- Housing of a pneumatic robot gripper; joins cylinder, two levers and the jaw guide. 400 a year.
- Datum: centre of rear face; x left, y forward, z up (mm).
- Rear: rod cover's nose, 31.95 dia × 8; cylinder's four M5 screws at x ±19.5, z ±24.5; 4 mm dowel at x 26.5, z −17.
- Levers: 9 mm pivot pins along z at x ±22, y 36.5, 1.2 kN each; hubs 29.8 high.
- Centre rail: 110 long, y 67.5–81, z ±6.75; two M4 screws from the front at x ±50.5, z 0.
- Outer rails: 100 long, y 69–81, |z| 18.75–29.5; four M4 screws each from the front at x ±14 and ±42, |z| 25.5; adjusted inward, wedged apart by about 1.2 kN.
- Jaw lugs sweep x ±40.5, back to y 55, |z| up to 14.5; they enter lifted 3.5.
- Robot plate on top: M8 at (±27.5, 5) and (0, 36.5).
- Boot beads 88 × 5 at y 63.5, top and bottom; side covers' M3 screws at y 4.5, z ±25.

The rails set the block: 111 mm wide for the 110 mm centre rail, 81 mm long to their front faces. It is 72 mm high, so that a 6 mm lip stands behind each outer rail with 0.5 mm left for adjustment. Three M4 set screws in each lip push the rail in.

At 400 a year I mill it from 6061-T6 and anodise it, with the fits masked. All cavities open straight to an outer face, so straight cutters reach them.

The lever pocket is 90 × 30 mm. Its mouth grows to 37 mm because the jaws' lugs enter lifted to 18 mm. The 10.5 mm walls left at its ends tie the lips together against the wedging force and carry the centre rail. A window in each end wall gives access to guide and grease the levers.

The pivot holes run through both walls. Beside each, a 3.2 mm deep counterbore overlaps the hole, so a screw head there traps the pin below the plate's face.

CAD program (CadQuery, mm):

```python
"""Head. Y points rearward here, so the brief's y is -Y; origin, x and z are the brief's."""

import math
import cadquery as cq

EDGE = 0.4  # lead-in of holes, and broken edges
DRILL_POINT = 118
COARSE = {3: 0.5, 4: 0.7, 5: 0.8, 6: 1, 8: 1.25}  # ISO 261 pitches
TAP_DRILL = {3: 2.5, 4: 3.3, 5: 4.2, 6: 5, 8: 6.8}
PRESS, REAM_STOCK = 0.02, 0.2  # off the diameter of a hole that is pressed into, and of one before it is reamed
ARM = 22  # half the pivots' distance, and both arms of a lever square to their slides at the ends of the stroke
PIVOT_Y = -36.5
HEAD_W, HEAD_H, HEAD_CHAMFER = 111, 72, 5.5
HEAD_L = 81
REAR_WALL, ROOM_L, ROOM_H, ROOM_R = 10, 90, 30, 8.5  # the levers' pocket; its end walls tie the lips together
WAY_Y, WAY_H = -53, 37  # the pocket's higher mouth, in which the jaws' lugs run
WINDOW_Y, WINDOW_L, WINDOW_H, WINDOW_R = -30, 38, 26, 6  # under each side cover, to guide and grease the levers
SEAT_Y, CENTRE_SEAT_Y = -69, -67.5  # the outer rails' seat, and the floor of the groove that locates the centre rail
CENTRE_PLAY, PRELOAD_GAP = 0.04, 0.5  # in that groove, and behind each outer rail
PILOT_D, PILOT_DEPTH = 32, REAR_WALL + 1  # takes the rod cover's nose
MOUNT_M, MOUNT_DEPTH = 8, 14  # ISO 261 M8, for the robot's adapter plate
MOUNT_AT = [(-27.5, -5), (27.5, -5), (0, PIVOT_Y)]
PIVOT_D = 9
KEEPER_M = 4
KEEPER_X = 29.7
KEEPER_SEAT_D = 9.5
KEEPER_SEAT = 3.2
KEEPER_DEPTH = 10
BEAD_Y, BEAD_L, BEAD_W, BEAD_H = -63.5, 88, 5, 1.5  # groove for the boot's bead
PRELOAD_M = 4
PRELOAD_X = (-32, 0, 32)
DOWEL_D = 4
DOWEL_AT = (26.5, -17)
DOWEL_DEPTH = 5.5
DOWEL_PILOT = DOWEL_DEPTH + 0.8
SHEET_M = 3
SHEET_SCREW_Y = -4.5
SHEET_SCREW_Z = 25
SHEET_SCREW_DEPTH = 7
BORE_LEAD = 0.8
TIE_M = 5
TIE_X = 19.5
TIE_Z = 24.5
TIE_DEPTH = 11
TIE_AT = [(sx * TIE_X, sz * TIE_Z) for sx in (-1, 1) for sz in (-1, 1)]
GUIDE_Y = -75
INNER_Z = 7.25
GUIDE_GAP = 1
RAIL_BACK = 29.5
LIP_Z = RAIL_BACK + PRELOAD_GAP
CENTRE_FACE = INNER_Z - GUIDE_GAP / 2
RAIL_M = 4
RAIL_SCREW_DEPTH = 9.5
RAIL_SCREW_X, RAIL_SCREW_Z, CENTRE_SCREW_X = (-42, -14, 14, 42), 25.5, (-50.5, 50.5)


def pilot_depth(m, depth):
    """How deep the tap drill's full diameter goes for a thread of that depth."""
    return depth + 2 * COARSE[m]


def point_of(d):
    return d / 2 / math.tan(math.radians(DRILL_POINT / 2))


def turned(outline):
    """A solid of revolution about Z through points (diameter, z)."""
    return (
        cq.Workplane("XZ")
        .polyline([(d / 2, z) for d, z in outline])
        .close()
        .revolve(360, (0, 0, 0), (0, 1, 0))
    )


def tapped(m, depth):
    """A blind thread below z = 0, with its lead-in and the tap drill's end."""
    core, end = TAP_DRILL[m], pilot_depth(m, depth)
    return turned([(0, 0), (m + EDGE, 0), (m, -EDGE / 2), (m, -depth), (core, -depth), (core, -end), (0, -end - point_of(core))])


def through(d, length, lead=EDGE):
    """A hole from z = 0 down, with a lead-in at both ends."""
    return turned([(0, 0), (d + 2 * lead, 0), (d, -lead), (d, lead - length), (d + 2 * lead, -length), (0, -length)])


def recess(d, depth, lead=EDGE):
    """A flat-bottomed hole from z = 0 down, with a lead-in."""
    return turned([(0, 0), (d + 2 * lead, 0), (d, -lead), (d, -depth), (0, -depth)])


def dowel_hole(d):
    pilot = DOWEL_D - REAM_STOCK
    return turned([(0, 0), (d + 2 * EDGE, 0), (d, -EDGE), (d, -DOWEL_DEPTH), (pilot, -DOWEL_DEPTH), (pilot, -DOWEL_PILOT), (0, -DOWEL_PILOT - point_of(pilot))])


def slot(mouth, floor, half_height, lead=EDGE):
    """A slot along X from its mouth to its floor, between two walls, with a lead-in."""
    upper = [(mouth, half_height + lead), (mouth + lead, half_height), (floor, half_height)]
    lower = [(y, -z) for y, z in upper[::-1]]
    return cq.Workplane("YZ").polyline(upper + lower).close().extrude(HEAD_W, both=True)


def rounded(w, h, r):
    return cq.Sketch().rect(w, h).vertices().fillet(r)


def bore_at(body, tool, places, outward):
    """Cuts the tool at each place, its Z pointing out of the face."""
    for p in places:
        body = body.cut(tool.val().moved(cq.Location(cq.Plane(origin=p, normal=outward))))
    return body


head = cq.Workplane("XZ").rect(HEAD_W, HEAD_H).extrude(HEAD_L).edges("|Y").chamfer(HEAD_CHAMFER)

# the rails' channel between two lips, the centre rail's groove, and the windows
head = head.cut(slot(-HEAD_L, SEAT_Y, LIP_Z))
head = head.cut(slot(SEAT_Y, CENTRE_SEAT_Y, CENTRE_FACE + CENTRE_PLAY / 2))
head = head.cut(
    cq.Workplane("YZ", origin=(0, WINDOW_Y, 0))
    .placeSketch(rounded(WINDOW_L, WINDOW_H, WINDOW_R))
    .extrude(HEAD_W, both=True)
)
for floor, height in ((-REAR_WALL, ROOM_H), (WAY_Y, WAY_H)):
    head = head.cut(
        cq.Workplane("XZ", origin=(0, floor, 0))
        .placeSketch(rounded(ROOM_L, height, ROOM_R))
        .extrude(floor - SEAT_Y)
    )

head = bore_at(head, recess(PILOT_D, PILOT_DEPTH, BORE_LEAD), [(0, 0, 0)], (0, 1, 0))
head = bore_at(head, tapped(TIE_M, TIE_DEPTH), [(x, 0, z) for x, z in TIE_AT], (0, 1, 0))
head = bore_at(head, dowel_hole(DOWEL_D - PRESS), [(DOWEL_AT[0], 0, DOWEL_AT[1])], (0, 1, 0))
head = bore_at(head, tapped(RAIL_M, RAIL_SCREW_DEPTH), [(x, SEAT_Y, s * RAIL_SCREW_Z) for x in RAIL_SCREW_X for s in (-1, 1)], (0, -1, 0))
head = bore_at(head, tapped(RAIL_M, RAIL_SCREW_DEPTH), [(x, CENTRE_SEAT_Y, 0) for x in CENTRE_SCREW_X], (0, -1, 0))
top = HEAD_H / 2
head = bore_at(head, tapped(MOUNT_M, MOUNT_DEPTH), [(x, y, top) for x, y in MOUNT_AT], (0, 0, 1))
head = bore_at(head, through(PIVOT_D, HEAD_H), [(s * ARM, PIVOT_Y, top) for s in (-1, 1)], (0, 0, 1))
for side in (1, -1):
    head = bore_at(head, recess(PRELOAD_M, top - RAIL_BACK, EDGE / 2), [(x, GUIDE_Y, side * top) for x in PRELOAD_X], (0, 0, side))
    head = bore_at(head, recess(KEEPER_SEAT_D, KEEPER_SEAT, EDGE / 2), [(s * KEEPER_X, PIVOT_Y, side * top) for s in (-1, 1)], (0, 0, side))
    head = bore_at(head, tapped(KEEPER_M, KEEPER_DEPTH), [(s * KEEPER_X, PIVOT_Y, side * (top - KEEPER_SEAT)) for s in (-1, 1)], (0, 0, side))
    head = bore_at(head, tapped(SHEET_M, SHEET_SCREW_DEPTH), [(side * HEAD_W / 2, SHEET_SCREW_Y, s * SHEET_SCREW_Z) for s in (-1, 1)], (side, 0, 0))
    head = head.cut(
        cq.Workplane("XY", origin=(0, BEAD_Y, side * top))
        .slot2D(BEAD_L, BEAD_W)
        .extrude(-side * BEAD_H)
    )

result = head
```
